When a technician opens the back of a reception robot, one plug parts all the leads of its rear cover, and this bracket holds the fixed socket for it. It screws to the flat rear face of a frame post with two M4 screws, one 16 mm above the other; from the lower screw, the socket's middle lies 22 mm toward the robot's centre line and 28 mm forward of that face, and the surface under its flange is 34 mm higher. Toward the centre line the post ends 8 mm from the screws' axes, and whatever runs forward must pass beside it. The socket's body is 11 mm wide and 36 long, front to back, snaps down into sheet 2 mm thick, and takes its plug from below with a push of up to 50 N. One per robot makes 1,000 a year, for dry indoor use.

The socket asks for 2 mm sheet, so the whole bracket is one piece of it: S355, laser cut, with a single bend. A back plate of 41.5 x 32 mm lies on the post and carries the two 4.5 mm screw holes. From its upper edge a shelf 23 mm wide runs forward with the socket's cut-out, 11.3 x 36.3 mm.

About 6 mm of sheet remains round the cut-out. Its rear end is the weakest section, with two strips of 5.85 mm: pushing the plug in gives 50 N × 18 mm / 7.8 mm³ = 115 MPa there, a third of the yield strength. The socket also stands 22 mm to the side of the screws. That twists the plate with 1.1 N m, or 69 N on each screw over their 16 mm spacing, which two M4 screws hold easily.

CAD program (FreeCAD, mm):

```python
"""Loom bracket."""

import math
import FreeCAD as App
import Part
from FreeCAD import Vector

SHEET = 2
CLEAR_M4 = 4.5
UPRIGHT_YS = (-35, 70)
UPRIGHT_W = 34
TRAY_SCREW_X = 70
FRAME_BACK = UPRIGHT_YS[1] + UPRIGHT_W / 2
LOOM_SOCKET, LOOM_SOCKET_SIZE, LOOM_SCREW_ZS = (48, 59, 376), (11, 36), (342, 358)  # on top of its bracket; the bracket's screws


def folded(x, front, back, low, top, width, t=SHEET):
    """A strip of sheet, centred on x, that rises at the back and folds toward the front; inside radius t."""
    left = x - width / 2
    bend_y, bend_z = back - 2 * t, top - 2 * t

    def on_bend(radius, angle):
        a = math.radians(angle)
        return Vector(left, bend_y + radius * math.cos(a), bend_z + radius * math.sin(a))

    outer = [on_bend(2 * t, a) for a in (90, 45, 0)]
    inner = [on_bend(t, a) for a in (0, 45, 90)]
    profile = Part.Wire([
        Part.makeLine(Vector(left, front, top), outer[0]),
        Part.Arc(*outer).toShape(),
        Part.makeLine(outer[2], Vector(left, back, low)),
        Part.makeLine(Vector(left, back, low), Vector(left, back - t, low)),
        Part.makeLine(Vector(left, back - t, low), inner[0]),
        Part.Arc(*inner).toShape(),
        Part.makeLine(inner[2], Vector(left, front, top - t)),
        Part.makeLine(Vector(left, front, top - t), Vector(left, front, top)),
    ])
    return Part.Face(profile).extrude(Vector(width, 0, 0))


def make_loom_bracket():
    """Holds the socket of the rear shell's loom at the back of the frame.

    It lies where it sits in the robot: x from the centre line, y toward the back, z up from the floor.
    The lower screw's axis meets the post's rear face at (70, 87, 342).
    """
    (x, y, top), (width, length), rim = LOOM_SOCKET, LOOM_SOCKET_SIZE, 6
    left, right, low, high = x - width / 2 - rim, TRAY_SCREW_X + 8, LOOM_SCREW_ZS[0] - 8, LOOM_SCREW_ZS[1] + 8

    strip = folded(x, y - length / 2 - rim, FRAME_BACK + SHEET, low + rim, top, width + 2 * rim)

    plate = Part.makeBox(right - left, SHEET, high - low, Vector(left, FRAME_BACK, low))
    plate = plate.makeFillet(3, [e for e in plate.Edges if abs(e.Length - SHEET) < 1e-6])
    for z in LOOM_SCREW_ZS:
        plate = plate.cut(Part.makeCylinder(CLEAR_M4 / 2, SHEET, Vector(TRAY_SCREW_X, FRAME_BACK, z), Vector(0, 1, 0)))

    bracket = strip.fuse(plate).removeSplitter()

    slot_w, slot_l = width + 0.3, length + 0.3
    slot = Part.makeBox(slot_w, slot_l, SHEET, Vector(x - slot_w / 2, y - slot_l / 2, top - SHEET))
    return bracket.cut(slot)


result = make_loom_bracket()
Part.show(result)
```
